A toy robot's forearm has two cheeks that swing 119.5° outside the upper arm. Each cheek needs a cap that serves as its pivot, holds it on and covers the joint. There are four to a robot, so 400,000 a year, all alike.

Heights from the upper arm's outer wall, on the elbow axis:
- The wall has a 2.05 mm pilot, 6 mm deep, for a 2.6 × 8 screw with a 4.9 mm head.
- Cheek: from 0.4 to 4.0 mm, 34 mm across, with a 10.7 mm hole.
- On the inboard cheeks another screw head, 6.5 mm across and centred 9.9 mm off the axis, stands up to 4.4 mm high and swings with the cheek.

A slam on the head puts up to 60 N on the pivot, square to its axis. The cheek must stay free however hard the screw is driven.

The screw must clamp the cap without pinching the cheek. So the cap has a hollow journal, 10.4 mm across, which passes through the cheek and lands on the arm's wall. It holds the cap's rim at 4.3 mm, 0.3 mm clear of the cheek. Bearing pressure is 60 / (10.4 × 3.6) = 1.6 MPa, which ABS takes at this slow, occasional motion.

The journal's floor is 2.2 mm thick under the screw head, which leaves 5.8 mm of thread in the arm. Round the journal the underside is raised 0.8 mm above the rim, so the swinging screw head passes with 0.7 mm to spare.

Outside, the cap matches the 34 mm cheek and stands 7.7 mm high with a bevelled edge. A 19 mm dish keeps the wall thin round the sunk screw. The whole shape is round and draws along its axis, so a plain two-plate mould makes it.

The part in build123d (millimetres):

```python
"""Elbow cap. Z = 0 is its rim, 4.3 mm above the arm's outer wall; +Z points away from the arm."""

from build123d import *

WALL = 1.8
FRONT = Plane.XZ
SHELL_SCREW = (2.6, 8, 4.9, 2.1)
CLEAR = 2.9
SMALL_GRIP = 1.4  # for a cap with a smaller screw, 2.3 x 6; not used in this one
TRACK_HALF = 24
DRUM_D = 34
CHEEK_X = (24.4, 28)
CAP_HIGH, CAP_DISH, CAP_JOURNAL = 7.7, 19, 10.4
d = DRUM_D
high = CAP_HIGH
dish = CAP_DISH
journal = CAP_JOURNAL
reach = CHEEK_X[1] + 0.3 - TRACK_HALF
screw = SHELL_SCREW[2]
bore = CLEAR

floor = -reach + (SMALL_GRIP if bore < CLEAR else 2.2)
with BuildPart() as cap:
    with BuildSketch(FRONT):
        Polygon((bore / 2, -reach), (journal / 2 - 0.4, -reach), (journal / 2 - 0.08, -reach + 0.4), (journal / 2, 0.8), (dish / 2 + 1.2, 0.8),
            (dish / 2 + 1.6, high - WALL), (d / 2 - 3, high - WALL), (d / 2 - 1.7, high - 3.4), (d / 2 - 1.6, 0),
                (d / 2, 0), (d / 2 - 0.15, high - 2.8), (d / 2 - 2.2, high), (dish / 2 + 0.4, high), (dish / 2 - 0.4, 2.4), (screw / 2 + 0.4, 2.4),
                (screw / 2 + 0.3, floor), (bore / 2, floor), align=None)
    revolve(axis=Axis.Z)

result = cap.part
```
